The sheet bumper of a self-driving cart slides back on two rods, and one of these at each side joins it to its rod; that makes 600 a year. Take x outward and y rearward from the steering axis, and heights from the rod's axis. The rod, 16 mm with an M8 thread in its end, stops at x 230, y -228, and a spring of 22 mm outside diameter round it seats on the same face. The bumper's 2 mm side wall has its inner face at x 316, with 5.5 mm holes at y -158, 41 mm above and below; its front then slants inward from (316, -208) to (164, -325). The turntable passes 67 mm above. A push on one corner can bring 195 N through one side. The rods must not be forced out of line when the bumper is fitted.

The part must turn a corner between a side wall and a rod end that faces forward. I bend it from one strip of 5 mm S235 in two steps of about 52° and 38°, so its middle leg runs parallel to the bumper's slanted face, about 10 mm inside it.

The rod pushes 83.5 mm inboard of the side leg's middle. At 195 N that is 16 N m, and on the 98 mm high strip, less its two screw holes, about 44 MPa.

The thickness also gives the M5 screws a full diameter of thread, so no nuts are needed inside the bumper. The rod's M8 bolt passes through an 11 mm hole. This lets the rod find its own line before the bolt is tightened.

All holes are symmetrical about the rod's height, so the same piece turned over fits the other side. It is zinc-plated.

CAD program (build123d, mm):

```python
"""Bumper bracket."""

from build123d import *

BUMPER_SCREWS = [(-158, 48), (-158, 130)]
GUIDE_X = 230
GUIDE_Z = 89
GUIDE_FLOAT = 11
BRACKET_T, BRACKET_H, BRACKET_LINE = 5, 98, [(313.5, -140), (313.5, -194), (266.5, -230.5), (208, -230.5)]


def bores(d, depth, places):
    """Round holes in the open part, each from its place along that place's -z."""
    with Locations(*places):
        Cylinder(d / 2, depth, align=(Align.CENTER, Align.CENTER, Align.MAX), mode=Mode.SUBTRACT)


def aim(x, y, z, way=(0, 0, 1)):
    """A place whose z axis points that way."""
    return Plane((x, y, z), x_dir=(0, 1, 0) if abs(way[0]) > 0.9 else Vector(1, 0, 0) - Vector(way) * way[0], z_dir=way).location


def folded(line, thick, radius):
    """The section of a sheet that is bent along this centre line, with that inside radius."""
    points = [Vector(p) for p in line]
    ways = [(b - a).normalized() for a, b in zip(points, points[1:])]
    lefts = [Vector(-w.Y, w.X) for w in ways]
    mitres = [lefts[0], *((a + b) / (1 + a.dot(b)) for a, b in zip(lefts, lefts[1:])), lefts[-1]]
    skins = {s: [p + m * (s * thick / 2) for p, m in zip(points, mitres)] for s in (-1, 1)}
    face = Face(Wire.make_polygon(skins[-1] + skins[1][::-1]))
    for k in range(1, len(points) - 1):
        for s in (-1, 1):
            inside = ways[k - 1].cross(ways[k]).Z * s > 0
            face = face.fillet_2d(radius if inside else radius + thick, [face.vertices().sort_by_distance(skins[s][k])[0]])
    return face


with BuildPart() as bracket:
    with BuildSketch():
        add(folded(BRACKET_LINE, BRACKET_T, 5))
    extrude(amount=BRACKET_H / 2, both=True)
    bores(5, 10, [aim(BRACKET_LINE[0][0] + 5, y, z - GUIDE_Z, (1, 0, 0)) for y, z in BUMPER_SCREWS])
    bores(GUIDE_FLOAT, 10, [aim(GUIDE_X, BRACKET_LINE[-1][1] + 5, 0, (0, 1, 0))])

result = bracket.part
```
